A flexible wire guard enters an appliance's base through the rear wall, and its end has to be kept there. Datum: the guard's axis where it crosses the wall's inner face; y into the base, z up.

- The guard ends in a collar 13 mm across, which lies against the wall and takes up y = 0.2 to 2.6.
- From there a 6.4 mm liner with three mains cores runs on inward.
- The collar must not move inward under a 10 N push as the lid closes.
- The wall has no room for fixings. A 7 mm boss with a screw pilot stands at x = -9, y = 10.4, its top at z = 7.5.
- The retainer goes in from above, after the guard is threaded through.
- Its edges must not cut the liner.
- Warm and dry.
- 100,000 a year.

Since the guard is already in place, the retainer has to straddle it from above: an angle with a slotted leg that hangs in front of the collar and a foot screwed to the boss.

The slot is 7.2 mm wide and open at the bottom. It passes over the 6.4 mm liner but stops the 13 mm collar. The leg's face stands 2.7 mm from the wall, which leaves the collar a little play. It reaches 4.5 mm below the guard's axis.

It is 1.2 mm galvanised steel, 22 mm wide. A 10 N push, 7.5 mm below the foot, bends it with 10 × 7.5 / (22 × 1.2² / 6) = 14 MPa.

A progressive die pierces, notches and bends it, with a 1.2 mm inside radius. Tumbling then takes the burrs off the edges beside the liner.

The model, in FreeCAD:

```python
"""Guard fork. The axes run as in the brief, but the origin lies where the foot's underside
meets the leg's inward face, at y = 3.9, z = 7.5 from the brief's datum."""

import math

import FreeCAD as App
import Part
from FreeCAD import Vector

CLEAR_D = 3.4
LINER_D = 6.4
FORK_T, FORK_R, FORK_W, FORK_FOOT, FORK_LEG, FORK_SLOT = 1.2, 1.2, 22, 11, 12, LINER_D + 0.8
FORK_X = -14
FORK_SCREW = (-9, 6.5)
FORK_RISE = 7.5


def make_guard_fork():
    def pt(y, z):
        return Vector(FORK_X, y, z)

    def line(a, b):
        return Part.LineSegment(a, b).toShape()

    def bend(a, r, b):
        d = r * math.sqrt(0.5)
        return Part.Arc(a, pt(FORK_R - d, -FORK_R + d), b).toShape()

    p1 = pt(0, -FORK_LEG)
    p2 = pt(-FORK_T, -FORK_LEG)
    p3 = pt(-FORK_T, -FORK_R)
    p4 = pt(FORK_R, FORK_T)
    p5 = pt(FORK_FOOT, FORK_T)
    p6 = pt(FORK_FOOT, 0)
    p7 = pt(FORK_R, 0)
    p8 = pt(0, -FORK_R)
    profile = Part.Wire([
        line(p1, p2),
        line(p2, p3),
        bend(p3, FORK_R + FORK_T, p4),
        line(p4, p5),
        line(p5, p6),
        line(p6, p7),
        bend(p7, FORK_R, p8),
        line(p8, p1),
    ])
    p = Part.Face(profile).extrude(Vector(FORK_W, 0, 0))

    slot = Part.makeBox(
        FORK_SLOT, 4, 10, Vector(-FORK_SLOT / 2, -2, -FORK_RISE - 10)
    ).fuse(
        Part.makeCylinder(FORK_SLOT / 2, 4, Vector(0, -2, -FORK_RISE), Vector(0, 1, 0))
    )
    hole = Part.makeCylinder(CLEAR_D / 2, FORK_T + 2, Vector(*FORK_SCREW, -1))
    return p.cut(slot).cut(hole).removeSplitter()


result = make_guard_fork()
Part.show(result)
```
